At each end of a wheeled laboratory table, this rail joins the front and rear legs, 44.45 mm square with facing sides 666.75 mm apart, and lies level with their upper ends to support the tabletop. From its midpoint, two 44.45 mm square lengthwise rails meet its inner side 76 mm to the front and 308 mm to the rear, the first bringing up to 1,430 N; two 1/4-20 bolts, 57.15 mm long with 2.9 mm of washers up to 31.8 mm wide, come up at ±228.6 mm and must enter the tabletop by at least 9 mm, while the tabletop shifts up to 1.5 mm with humidity and the frame is true to 0.5 mm. It is used indoors and wiped with wet cloths; 800 are needed a year.

A 44.45 mm square tube of S235 with a 2.8 mm wall meets the legs and the lengthwise rails face to face, so square saw cuts and butt welds are enough. Its depth also suits the bolts: 57.15 − 2.9 − 44.45 leaves 9.8 mm in the tabletop.

The rail is 666.75 mm long, the distance between the legs. The front lengthwise rail's 1,430 N bends it by about 226 Nm, or 39 MPa.

Two 11.1 mm holes pass through both walls, 228.6 mm either side of the middle. They let a 6.35 mm bolt float 2.4 mm each way, which covers the 1.5 mm of humidity movement and the 0.5 mm of frame error. The wide washer bridges the hole below. The holes are drilled before welding and vent the hollow once the legs close its ends, so the rail needs no other vent. Powder coating follows the welding.

The model, in FreeCAD:

```python
"""Upper side rail."""

import FreeCAD as App
import Part
from FreeCAD import Vector

IN = 25.4
TOP_W = 30 * IN
OVERHANG = IN / 8
INSERT_Y = 9 * IN  # the tabletop's two bolts, either side of the rail's middle
TUBE, TUBE_R = 1.75 * IN, 4
WALL = 2.8  # 12 gauge, the same tube as the legs
TOP_HOLE_D = 7 / 16 * IN  # a 1/4-20 bolt floats 2.4 each way, for the frame's tolerance and the top's swelling
LEG_Y = TOP_W / 2 - OVERHANG - TUBE / 2
SIDE_RAIL_L = 2 * LEG_Y - TUBE


def rounded_bar(size, radius):
    bar = Part.makeBox(SIDE_RAIL_L, size, size, Vector(-SIDE_RAIL_L / 2, -size / 2, -size / 2))
    long_edges = [e for e in bar.Edges if abs(e.tangentAt(e.FirstParameter).x) > 0.99]
    return bar.makeFillet(radius, long_edges)


rail = rounded_bar(TUBE, TUBE_R).cut(rounded_bar(TUBE - 2 * WALL, TUBE_R - WALL))
for x in (-INSERT_Y, INSERT_Y):
    rail = rail.cut(Part.makeCylinder(TOP_HOLE_D / 2, TUBE + 2, Vector(x, 0, -TUBE / 2 - 1)))

result = rail
Part.show(result)
```
